Spills in a biosafety cabinet collect in a sheet-metal sump. This fitting takes them through its floor to a ball valve.

Heights are from the upper face of the floor of a round well in the sump:

- Well: 36 mm across its floor and 4 mm deep, with a 21.5 mm hole through 1.2 mm sheet. Nothing may stand above the well's rim.
- Upper seal: a silicone ring, 21 x 29 mm, squeezed to 1.6 mm on the well floor.
- Below the sheet: a G1/2 nut 10 mm high, then a valve with a G1/2 female thread 13 mm deep. Leave about 2 mm between them.
- Lower seal: a 13 x 19 mm ring at the bottom of the valve thread, squeezed to 1.6 mm.
- Nut and valve are tightened from below, while the fitting is held from above.
- The outlet hose is 13 mm; the passage should be at least 12 mm.
- It meets water, spills and 70% ethanol.
- Make 1,000 a year.

A round, threaded part at 1,000 a year suits turning from bar. I choose 304 because it stays wet and touches a stainless sump.

The flange is 30 mm across and 2 mm thick. It covers the 29 mm seal and leaves 3 mm to the edge of the well floor. On the squeezed seal its top lies 1.6 + 2 = 3.6 mm up, which is 0.4 mm below the rim, so liquid can run in.

The G1/2 shank is 26 mm long: 1.6 for the seal, 1.2 for the sheet, 10 for the nut, 1.8 of gap and 11.4 inside the valve. Its end then squeezes the lower seal. A 1.2 mm chamfer starts the thread.

The passage is bored to 12.2 mm and broached with a 12 mm hexagon. A key from above stops it turning, so the flange needs no flats or slots that would hold dirt. About 2.4 mm of metal remains between the hexagon's corners and the thread root.

The part in FreeCAD (millimetres):

```python
"""Drain coupling.

z = 0 is the underside of the flange, 1.6 mm above the well floor; z points up.
"""

import math

import FreeCAD as App
import Part
from FreeCAD import Vector

PIPE_D = 20.955
DRAIN_L = 26
DRAIN_BORE = 12.2
DRAIN_FLANGE = 30
DRAIN_HEAD = 2
DRAIN_CHAMFER = 1.2
DRAIN_KEY = 12

bottom = Vector(0, 0, -DRAIN_L)

flange = Part.makeCylinder(DRAIN_FLANGE / 2, DRAIN_HEAD)
pipe = Part.makeCylinder(PIPE_D / 2, DRAIN_L, bottom)  # G1/2
end_edges = [e for e in pipe.Edges if abs(e.CenterOfMass.z + DRAIN_L) < 1e-4]
pipe = pipe.makeChamfer(DRAIN_CHAMFER, end_edges)
body = flange.fuse(pipe).removeSplitter()

bore = Part.makeCylinder(DRAIN_BORE / 2, 2 * DRAIN_L, bottom)

key_r = DRAIN_KEY / 2 / math.cos(math.radians(30))
corners = [
    Vector(
        key_r * math.cos(math.radians(60 * i)),
        key_r * math.sin(math.radians(60 * i)),
        -DRAIN_L,
    )
    for i in range(6)
]
hexagon = Part.Face(Part.makePolygon(corners + corners[:1]))
key = hexagon.extrude(Vector(0, 0, 2 * DRAIN_L))

result = body.cut(bore).cut(key).removeSplitter()
Part.show(result)
```
